A dimple 4 × 1.2 mm is pressed 0.4 mm deep into a die, and the strip will not move on unless something lifts it out. Design that ejector. At rest it fills the die's slit flush with the top; the punch pushes it down 0.4 mm each stroke.

The die is 25 mm high. Its slit is 4 × 1.2 mm with 0.2 mm corners for the upper 4 mm, then comes a funnel 4 mm high, then a 5.3 mm bore to the underside, where the ejector stops. Below the die is a 9.5 mm hole and, 32 mm down, a screw plug. The spring is 35 mm free, 8.5 mm outside, 1.3 mm wire, 8 N/mm, and must not go solid.

It is fitted from below, where the slit can't be seen, and its angle must be set from there. Forty a year, running in oil mist.

The slit wants a flat blade, while everything below it is round. So I turn the pin from O1, harden and grind it, and erode the blade at its tip.

The blade is 3.8 × 1.17 mm with round ends. At full length its corners would foul the slit's 0.2 mm radii; as drawn they clear by 0.015 mm, like the flanks. It is 9 mm long, so the 5 mm stem stays 1 mm below the funnel.

A screwdriver slot in the tail, 0.8 mm wide and in line with the blade, lets the fitter turn it until it drops into the slit.

The 8.5 mm collar stops under the die. There the spring is 27 mm long and pushes with 8 × 8 = 64 N, or 67 N at full dimple depth. The 4.8 mm tail meets the plug after 1.9 mm, before the coils close.

The model, in FreeCAD:

```python
"""Ejector. Its blade lifts the dimple out of the interlock die."""

from math import sqrt

import FreeCAD as App
import Part
from FreeCAD import Vector

DIMPLE_L = 4
DIMPLE_W = 1.2
SHOE_T = 60
BACK_T = 31
DIE_T = 25
BACK_Z = SHOE_T
DIE_Z = SHOE_T + BACK_T
NECK_W, NECK_DEPTH = 1.5, 0.25  # run-out on the stem, just over the collar
WIRE_R = 0.2  # corner that the wire leaves
DIMPLE_DEPTH = 0.4
SPARE = 1.5
EJECTOR_TRAVEL = DIMPLE_DEPTH + SPARE
TIP_EDGE = 0.6
SLIDE_PLAY = 0.03
COLLAR_T = 5
STEM_D = 5
STEM_EDGE = 0.2
BLADE_D = DIMPLE_L - WIRE_R  # the blade's corners clear the round corners of its slit
BLADE_L = 9
DRIVER_W, DRIVER_DEPTH = 0.8, 1.5  # screwdriver slot in the ejector's tail, in line with its blade
PIN_COLLAR = 8.5
PIN_TAIL = 4.8
TAIL_R = 0.5
PLUG_Z = BACK_Z - 1
SPRING_L = DIE_Z - COLLAR_T - PLUG_Z


def rims(shape, r, z):
    """The round edges of radius r at height z."""
    return [
        e for e in shape.Edges
        if isinstance(e.Curve, Part.Circle)
        and abs(e.Curve.Radius - r) < 1e-5
        and abs(e.Curve.Center.z - z) < 1e-5
    ]


def groove(root, z, width):
    """The room of a ring groove, from z up."""
    room = Part.makeCylinder(root, width, Vector(0, 0, z))
    return room.cut(Part.makeCylinder(root / 2, width, Vector(0, 0, z)))


def plunger(d, height, edge, collar, tail, travel):
    """A pin with a collar. Its tail guides the spring, and meets the plug before the spring is solid."""
    tail_l = COLLAR_T + SPRING_L - travel
    pin = Part.makeCylinder(d / 2, height)
    pin = pin.multiFuse([
        Part.makeCylinder(collar / 2, COLLAR_T, Vector(0, 0, -COLLAR_T)),
        Part.makeCylinder(tail / 2, tail_l, Vector(0, 0, -tail_l)),
    ]).removeSplitter()
    pin = pin.makeChamfer(edge, rims(pin, d / 2, height))
    pin = pin.makeChamfer(TIP_EDGE, rims(pin, tail / 2, -tail_l))
    pin = pin.makeFillet(TAIL_R, rims(pin, tail / 2, -COLLAR_T))
    return pin.cut(groove(d - 2 * NECK_DEPTH, 0, NECK_W))


ejector = plunger(STEM_D, DIE_T - BLADE_L, STEM_EDGE, PIN_COLLAR, PIN_TAIL, EJECTOR_TRAVEL)

# blade: two flats between round ends
r = BLADE_D / 2
y = (DIMPLE_W - SLIDE_PLAY) / 2
x = sqrt(r**2 - y**2)
z = DIE_T - BLADE_L
profile = Part.Wire([
    Part.LineSegment(Vector(-x, -y, z), Vector(x, -y, z)).toShape(),
    Part.Arc(Vector(x, -y, z), Vector(r, 0, z), Vector(x, y, z)).toShape(),
    Part.LineSegment(Vector(x, y, z), Vector(-x, y, z)).toShape(),
    Part.Arc(Vector(-x, y, z), Vector(-r, 0, z), Vector(-x, -y, z)).toShape(),
])
blade = Part.Face(profile).extrude(Vector(0, 0, BLADE_L))
ejector = ejector.fuse(blade).removeSplitter()

driver_slot = Part.makeBox(
    2 * PIN_TAIL, DRIVER_W, 2 * DRIVER_DEPTH,
    Vector(-PIN_TAIL, -DRIVER_W / 2, EJECTOR_TRAVEL - COLLAR_T - SPRING_L - DRIVER_DEPTH),
)
driver_slot = driver_slot.makeFillet(WIRE_R, [e for e in driver_slot.Edges if e.BoundBox.XLength > PIN_TAIL])
ejector = ejector.cut(driver_slot)

result = ejector
Part.show(result)
```
